- Holds a hydraulic shock absorber, thread M20 x 1.5, at the end of a linear slide's travel. One stands at each end, facing the other.
- Datum: the flat side of a beam 74 mm high, at mid height.
- A rail, 20 mm wide and 17.5 mm high, runs along the middle of that side and passes beneath the stop. A ledge beside it reaches 13 mm from the middle.
- The moving plate's end face lies 30 to 45 mm out from the beam. The absorber's button is 10 mm across and must land wholly on it.
- The plate rides on guide blocks, whose end caps reach 29 mm out from the beam and stand 8.1 mm ahead of the plate's end face. The absorber's body stands 6 mm proud of the stop, and its button is 4 mm thick.
- At one end a 4 mm sheet bracket for a sensor is fixed to the stop's outer face.
- Load: 34 J over a 15 mm stroke, about 2.8 kN at the peak.
- 600 a year.

The stop has to bridge the rail, so it is a block with a groove 28 mm wide and 18.5 mm deep. That clears the rail's top and the ledge by 1 mm each.

The absorber's axis lies 40 mm out. Its 10 mm button then covers 35 to 45 mm and lands fully on the moving plate. Its body begins 30 mm out, which clears the guide blocks' end caps by 1 mm. At full stroke 10 mm remain between plate and stop, so the caps stay 1.9 mm off the stop. The block is 55 mm deep there, which leaves 5 mm outside the M20 thread, and 36 mm long for the thread's grip.

Two 10 mm thick ears spread over the beam's full height. The peak load has a 40 mm lever, 112 N m, which puts about 1.8 kN on each of the two M6 screws farthest from the heel. Two dowels take the push along the beam.

The block is symmetrical about mid height, so the same piece turned round serves the other end. Both have the two M4 threads for the bracket, though one end leaves them empty. It is milled from aluminium bar and anodised.

CAD program (build123d, mm):

```python
"""Rail stop."""

import functools
from build123d import *

BEAM_H = 74
RAIL_STOP_L, RAIL_STOP_T, RAIL_STOP_HUMP, RAIL_STOP_EAR, RAIL_STOP_GROOVE = 36, 55, 44, 10, (28, 18.5)  # two bridge the rail, one at each end
RAIL_STOP_SCREWS, RAIL_STOP_DOWELS = [(u, z) for u in (-11, 11) for z in (-31, 31)], [(0, -31), (0, 31)]
ABSORBER_D = 20
ABSORBER_V = 40
SWITCH_PLATE_SCREWS = [(0, -16), (0, 16)]
PITCH = {3: 0.5, 4: 0.7, 5: 0.8, 6: 1, 8: 1.25, 10: 1.5, 12: 1.75, 16: 2}
TAP_DRILL = {3: 2.5, 4: 3.3, 5: 4.2, 6: 5, 8: 6.8, 10: 8.5, 12: 10.2, 16: 14}
CLEAR = {3: 3.4, 4: 4.5, 5: 5.5, 6: 6.6, 8: 9, 10: 11}
DOWEL_SLIP = 6.02
LEAD_IN = 0.5
X, Y, Z = Vector(1, 0, 0), Vector(0, 1, 0), Vector(0, 0, 1)
CUT = Mode.SUBTRACT
HANGING = (Align.CENTER, Align.CENTER, Align.MAX)


def spot(point, way=Z, across=None):
    """A place whose z points along way."""
    return Plane(origin=point, x_dir=across, z_dir=way).location


def on_y(points, y, way):
    return [spot((x, y, z), Y * way, X) for x, z in points]


def on_x(points, x, way):
    return [spot((x, y, z), X * way, Y) for y, z in points]


def block(x0, x1, y0, y1, z0, z1, mode=Mode.ADD):
    with Locations(((x0 + x1) / 2, (y0 + y1) / 2, (z0 + z1) / 2)):
        Box(abs(x1 - x0), abs(y1 - y0), abs(z1 - z0), mode=mode)


def drill(places, d, depth):
    with Locations(*places):
        Cylinder(d / 2, depth, align=HANGING, mode=CUT)


def tap(places, size, depth, through=False):
    """A tapped hole; a blind one is drilled two and a half pitches deeper."""
    drill(places, size, depth)
    if not through:
        drill(places, TAP_DRILL[size], depth + 2.5 * PITCH[size])


def lead_in(places, d):
    with Locations(*places):
        Cone(d / 2, d / 2 + LEAD_IN, LEAD_IN, align=HANGING, mode=CUT)


def seat(places, d, depth):
    """A bored or reamed hole with its lead-in."""
    drill(places, d, depth)
    lead_in(places, d)


@functools.cache
def make_rail_stop():
    half, (width, depth) = RAIL_STOP_L / 2, RAIL_STOP_GROOVE
    with BuildPart() as stop:
        block(-half, half, -RAIL_STOP_EAR, 0, -BEAM_H / 2, BEAM_H / 2)
        block(-half, half, -RAIL_STOP_T, 0, -RAIL_STOP_HUMP / 2, RAIL_STOP_HUMP / 2)
        block(-half, half, -depth, 0, -width / 2, width / 2, CUT)
        drill(on_y(RAIL_STOP_SCREWS, 0, 1), CLEAR[6], RAIL_STOP_EAR)
        seat(on_y(RAIL_STOP_DOWELS, 0, 1), DOWEL_SLIP, RAIL_STOP_EAR)
        drill(on_x([(-ABSORBER_V, 0)], half, 1), ABSORBER_D, RAIL_STOP_L)  # M20 x 1.5
        tap(on_y(SWITCH_PLATE_SCREWS, -RAIL_STOP_T, -1), 4, 10)
    return stop.part


result = make_rail_stop()
```
